In a robot's gripper a crank pushes and pulls a jaw through this link. It joins an 8 mm crank pin to a 12 mm rod on the jaw, with 117 mm between their centres. Each end takes a 6 mm long polymer bush, 10 mm outside at the crank and 14 at the jaw. The crank pin leaves 12 mm of width between its head and the crank. The force reaches 430 N either way if one jaw is held fast, and litter dust and ammonia get in everywhere. The yearly need is 20.

The link is a flat bar with two eyes, laser-cut from 6 mm 6061-T6, as thick as the bushes are long. The eyes are 18 and 22 mm across, so each keeps 4 mm of wall round its bush. Pulled with 430 N, the 48 mm² beside a bore sees 9 MPa.

The shank is 10 mm wide. Pushed, it would buckle only at about 9 kN, so a straight, slim bar is enough. Radii of 6 mm lead it into the eyes.

A laser doesn't cut round or true enough for pressed bushes. Both seats are reamed in one jig, which also sets the 117 mm between them. Anodising protects the link and adds little thickness.

CAD program (build123d, mm):

```python
"""Left jaw link."""

from build123d import *

PLATE = 6
LINK_LENGTHS, LINK_WIDTH, LINK_EYES, LINK_BORES = {"right": 109, "left": 117}, 10, (18, 22), (10, 14)
STAND = (Align.CENTER, Align.CENTER, Align.MIN)


def block(x0, x1, y0, y1, z0, z1, mode=Mode.ADD):
    with Locations(((x0 + x1) / 2, (y0 + y1) / 2, (z0 + z1) / 2)):
        Box(abs(x1 - x0), abs(y1 - y0), abs(z1 - z0), mode=mode)


def post(d, z0, z1, places=((0, 0, 0),), mode=Mode.ADD):
    with Locations(*places), Locations((0, 0, min(z0, z1))):
        Cylinder(d / 2, abs(z1 - z0), align=STAND, mode=mode)


side = "left"

length = LINK_LENGTHS[side]
with BuildPart() as part:
    block(0, length, -LINK_WIDTH / 2, LINK_WIDTH / 2, 0, PLATE)
    for x, eye, bore in zip((0, length), LINK_EYES, LINK_BORES):
        post(eye, 0, PLATE, [(x, 0)])
        post(bore, 0, PLATE, [(x, 0)], Mode.SUBTRACT)
    fillet([edge for edge in part.edges().filter_by(Axis.Z) if abs(abs(edge.center().Y) - LINK_WIDTH / 2) < 0.01], 6)

result = part.part
```
